Job: push blocks out of square holes with a hand press.

- Holes: 18 mm square, 30 mm deep. The tool must pass right through.
- Holder: a socket in the ram's end, 15 mm in diameter and 34 mm deep, chamfered to 16 mm at its mouth. A magnet at the bottom holds the tool and must not be loaded.
- The ram's end is unhardened C45, with a yield of about 430 MPa.
- Load: up to 17.8 kN along the axis.
- The tool is turned by hand to line up with the hole.
- 3,000 a year.

A 16 mm square leaves 1 mm a side in the hole, and 35 mm of length goes 5 mm past it.

The round shank, 14.95 mm in diameter, turns freely in the socket to line the square up. At 33 mm long it stays 1 mm off the magnet. The square's own corners form the shoulder. They bear on 256 - 201 = 55 mm² outside the socket's chamfer, which makes 324 MPa at 17.8 kN. That is below the ram's yield but is the tool's weak spot. A wider collar would bear better, but it would need a longer tool to keep the same reach; I keep the plain square.

The tool is O1 steel, turned, milled square, hardened, ground on the shank and blackened. A 1 mm groove at the shoulder lets the grinding wheel run out and the corners seat flat.

The part in FreeCAD (millimetres):

```python
"""Square punch."""

import FreeCAD as App
import Part
from FreeCAD import Vector

CHAMFER = 1
SOCKET_D = 15
RUN_PLAY = 0.05
UNDERCUT = 1  # a half-round groove at ground shoulders
SHANK_D = SOCKET_D - RUN_PLAY
SHANK_L = 33
SQUARE = 16
SQUARE_L = 35


def punch_shank():
    outline = Part.makePolygon([
        Vector(SHANK_D / 2, 0, SHANK_L),
        Vector(0, 0, SHANK_L),
        Vector(0, 0, 0),
        Vector(SHANK_D / 2 - CHAMFER, 0, 0),
        Vector(SHANK_D / 2, 0, CHAMFER),
        Vector(SHANK_D / 2, 0, SHANK_L - UNDERCUT),
    ])
    groove = Part.Arc(
        Vector(SHANK_D / 2, 0, SHANK_L - UNDERCUT),
        Vector(SHANK_D / 2 - UNDERCUT / 2, 0, SHANK_L - UNDERCUT / 2),
        Vector(SHANK_D / 2, 0, SHANK_L),
    ).toShape()
    profile = Part.Face(Part.Wire(outline.Edges + [groove]))
    return profile.revolve(Vector(0, 0, 0), Vector(0, 0, 1), 360)


square = Part.makeBox(
    SQUARE, SQUARE, SQUARE_L, Vector(-SQUARE / 2, -SQUARE / 2, SHANK_L)
)
punch = punch_shank().fuse(square)

result = punch
Part.show(result)
```
